In our gripper a pinion moves each jaw by a rack, and the rack has to stand clear above the jaw's plate. You design the block between them.

Take the plate's top as height zero and, with the jaw 12 mm out from its inner stop, the pinion's axis as x 0, y 0. The plate reaches from x 57 to 185 and is 12 mm thick. The rack's underside is at height 27; it is 20 high and runs from x −125 to 150. Its solid back lies from y 32.5 to 50, with the teeth on the pinion's side from x −119 to 37; past them it is solid from y 28. Plate and rack will be drilled to your pattern.

The pinion pushes with up to 600 N along the rack and 218 N away from itself, anywhere from x +12 to −97. Weight counts, as it comes off the payload. Two per gripper, 600 a year.

The rack overhangs the plate by a long way, so the block has to resist twisting in plan more than crushing. With the pinion at x −97, 218 N acts 203 mm from the block's middle and gives 44 N m.

I make it 88 mm long, from x 62 to 150, where the rack ends. Two 6 mm dowel holes stand 72 mm apart, close to its ends. They take the twist as 44 / 0.072 = 610 N each; with the direct push the worse one sees up to 0.9 kN, about 31 MPa. Two M6 holes between them clamp rack, block and plate in one stack.

The width is 17 mm, from y 33 to 50. That carries the rack's solid back. The teeth end 25 mm short of the block, so it covers no tooth gap and dirt can fall through.

A bar of 6061 milled to 27 mm high weighs about 0.10 kg with its holes, a third of the same block in steel. It is anodised, with the reamed holes masked.

The part in CadQuery (millimetres):

```python
"""Rack riser."""

import cadquery as cq

CLEAR = {3: 3.4, 4: 4.5, 5: 5.5, 6: 6.6, 8: 9, 10: 11, 12: 13.5, 16: 17.5}  # ISO 273
SLIP = 0.03


def grid(us, vs, centre=(0, 0)):
    return [(centre[0] + u, centre[1] + v) for u in us for v in vs]


JAW_PINION_MODULE, JAW_PINION_TEETH = 2, 30
RACK_X, RACK_BACK, RISER_H, RACK_SCREWS = (-125, 150), 50, 27, grid((86, 126), [41.5])
RACK_DOWELS = grid((70, 142), [41.5])
RACK_LINE = JAW_PINION_MODULE * JAW_PINION_TEETH / 2
RISER = (62, RACK_X[1], RACK_LINE + 3, RACK_BACK, 2)  # u0, u1, v0, v1, corner radius

u0, u1, v0, v1, r = RISER

result = (
    cq.Workplane("XY")
    .box(u1 - u0, v1 - v0, RISER_H, centered=False)
    .translate((u0, v0, 0))
    .edges("|Z")
    .fillet(r)
    .faces(">Z")
    .workplane(origin=(0, 0, 0))
    .pushPoints(RACK_SCREWS)
    .hole(CLEAR[6])
    .faces(">Z")
    .workplane(origin=(0, 0, 0))
    .pushPoints(RACK_DOWELS)
    .hole(6 + SLIP)
)
```
